A small latch on a pair of kitchen shears turns about this piece, with steady friction so that it stays where the thumb leaves it. The latch is 1.5 mm thick with a 4 mm bore, and bends upward from 3.4 mm off the axis; below it, a curved spring washer, 0.5 mm thick with a 4.3 mm bore, lies in a seat 0.5 mm deep in a 4 mm thick blade with an M3 thread. The latch pushes sideways with 75 N, nothing may stand out behind the blade, and 50,000 a year are needed, for use in the wet.

Friction that doesn't depend on the assembler calls for a screw that is tightened hard and still leaves the latch free. A shoulder 3.9 mm in diameter and 2.2 mm long seats on the floor of the washer's recess. It leaves 0.7 mm under the latch for the 0.5 mm washer, which is therefore always bowed by the same 0.2 mm.

The head is 6 mm wide, so it clears the latch's bend by 0.4 mm. The M3 thread ends flush with the blade's back.

The screw is cold headed from 420 stainless, slotted, thread rolled and hardened to 48 HRC. The 75 N acts 1.45 mm above the shoulder's seat, and even if the thread's root took all of it, the stress would be 75 × 1.45/1.34 = 81 MPa.

The part in CadQuery (millimetres):

```python
"""Latch screw."""

import math

import cadquery as cq

BLADE_T = 4
RIM_R = 0.4  # rounds the corner between the head's rim and crown
LATCH_T = 1.5
LATCH_HEAD_D, LATCH_RIM, LATCH_HEAD_H = 6, 0.6, 1.8
LATCH_SLOT = (1, 1)
LATCH_BORE, LATCH_PLAY, LATCH_LIFT = 4, 0.1, 0.2
LATCH_M, LATCH_PITCH, LATCH_NECK = 3, 0.5, 2.4  # M3
SEAT_DEPTH = 0.5


def domed(d, rim, height, shank):
    """A domed head that stands on z = 0, and a shank of (radius, z) points below it."""
    rise = height - rim
    crown_r = (d**2 / 4 + rise**2) / (2 * rise)
    crown_z = height - crown_r

    # Centre of the rounded corner, tangent to the rim and the crown
    corner_x = d / 2 - RIM_R
    corner_dz = math.sqrt((crown_r - RIM_R) ** 2 - corner_x**2)
    scale = crown_r / (crown_r - RIM_R)

    return (
        cq.Workplane("XZ")
        .polyline([(0, shank[-1][1]), *shank[::-1], (d / 2, 0), (d / 2, crown_z + corner_dz)])
        .tangentArcPoint((corner_x * scale, crown_z + corner_dz * scale), relative=False)
        .tangentArcPoint((0, height), relative=False)
        .close()
        .revolve(360, (0, 0), (0, 1))
    )


def screw_shank(shoulder_d, shoulder_l, neck_d, m, pitch, length):
    """A shoulder, one pitch of plain neck, and the thread with its chamfer."""
    run_out, lead = -shoulder_l - pitch, 0.4 * pitch
    return [(shoulder_d / 2, 0), (shoulder_d / 2, -shoulder_l), (neck_d / 2, -shoulder_l), (neck_d / 2, run_out),
            (m / 2, run_out), (m / 2, lead - length), (m / 2 - lead, -length)]


LATCH_SHANK = screw_shank(LATCH_BORE - LATCH_PLAY, LATCH_T + LATCH_LIFT + SEAT_DEPTH, LATCH_NECK, LATCH_M, LATCH_PITCH, LATCH_T + LATCH_LIFT + BLADE_T)
d = LATCH_HEAD_D
rim = LATCH_RIM
height = LATCH_HEAD_H
slot = LATCH_SLOT
shank = LATCH_SHANK

slot_cutter = (
    cq.Workplane("XY", origin=(0, 0, height - slot[1]))
    .box(d + 1, *slot, centered=(True, True, False))
)

result = domed(d, rim, height, shank).cut(slot_cutter)
```
